Every lead between the lower body, the upper body and the lifting deck of a mobile robot ends at one of nine couplers, and this part holds them where a hand can reach them from above. The couplers have M16 x 1 bodies 14 mm long, 20 mm heads and nuts 20 mm across flats and 4 mm thick, and take a 15 mm plug from the front and the rear. The part stands on an aluminium plate with two M4 threads, 27 mm apart, 17 mm behind the face on which the couplers' heads bear. The deck comes down to 93 mm above that plate, and the room is 120 mm wide. Allow 50 N of push on any plug; 400 a year.

Nine couplers fit the space as three rows of three. A pitch of 27 mm across and 26 mm up leaves about 3 mm between the corners of neighbouring nuts, and more between the plugs for fingers. The panel is then 82 mm wide and 86 mm high, 7 mm below the lowered deck.

It is one piece of 2 mm S235, laser cut, bent once to an L and zinc plated. The foot is 26 mm deep and points rearward, with two 4.5 mm holes over the threads.

The weakest section runs through the lowest row of 16.4 mm holes, where 33 mm of sheet remains. A 50 N push on the top row, 52 mm higher, bends it with 2.6 N m, or about 120 MPa, half the steel's yield. Sheet and nut together take up 6 of the coupler's 14 mm.

The model, in build123d:

```python
"""Plug panel. Stands on z = 0, with the couplers' heads on y = 0 and its foot toward +y."""

from build123d import *

SIDES = (1, -1)  # left, right
UP = (0, 0, 1)
CLEAR = {3: 3.4, 4: 4.5, 5: 5.5, 6: 6.6, 8: 9.0, 10: 10.5}
CARRIER_Z = 203
CARRIER_T = 6
CARRIER_TOP = CARRIER_Z + CARRIER_T
COUPLER_X, COUPLER_Y, COUPLER_Z, COUPLER_PITCH, COUPLER_RISE = 79, -5, 255, 27, 26
COUPLER_ROWS = (("Lift", "Right antenna", "Lights"), ("Ethernet", "Power", "Left antenna"), ("Signal", "USB", "Detector"))  # from below
COUPLERS = {name: (COUPLER_X + (i - 1) * COUPLER_PITCH, COUPLER_Z + (k - 1) * COUPLER_RISE) for k, row in enumerate(COUPLER_ROWS) for i, name in enumerate(row)}
COUPLER_M = 16
PLUG_PANEL_T, PLUG_PANEL_EDGE, PLUG_PANEL_FOOT = 2, 14, 26
PLUG_PANEL_SCREWS = [(COUPLER_X + s * COUPLER_PITCH / 2, COUPLER_Y + 17) for s in SIDES]


def folded(plane, thickness, *points, inside=1):
    """The section of a sheet whose middle runs through the points, with right-angled bends; inside is their radius, in thicknesses."""
    with BuildSketch(plane) as sheet:
        with BuildLine():
            FilletPolyline(*points, radius=(inside + 0.5) * thickness)
            offset(amount=thickness / 2, side=Side.BOTH, kind=Kind.ARC)
        make_face()
        for tip, before in ((points[0], points[1]), (points[-1], points[-2])):
            with Locations(Vector(tip) + (Vector(tip) - Vector(before)).normalized() * thickness / 2):
                Rectangle(thickness, thickness, mode=Mode.SUBTRACT)
    return sheet.sketch


def blind_holes(places, size, depth):
    with Locations(*places):
        Cylinder(size / 2, depth, align=(Align.CENTER, Align.CENTER, Align.MAX), mode=Mode.SUBTRACT)


def facing(point, way=UP):
    """A place whose z looks that way."""
    return Location(Plane(point, z_dir=way))


middle, high = PLUG_PANEL_T / 2, COUPLER_Z + COUPLER_RISE + PLUG_PANEL_EDGE - CARRIER_TOP
with BuildPart() as panel:
    extrude(folded(Plane.YZ, PLUG_PANEL_T, (PLUG_PANEL_FOOT, middle), (-middle, middle), (-middle, high)), COUPLER_PITCH + PLUG_PANEL_EDGE, both=True)
    blind_holes([facing((x - COUPLER_X, 0, z - CARRIER_TOP), (0, 1, 0)) for x, z in COUPLERS.values()], COUPLER_M + 0.4, PLUG_PANEL_T)
    blind_holes([(x - COUPLER_X, y - COUPLER_Y, PLUG_PANEL_T) for x, y in PLUG_PANEL_SCREWS], CLEAR[4], PLUG_PANEL_T)

result = panel.part
```
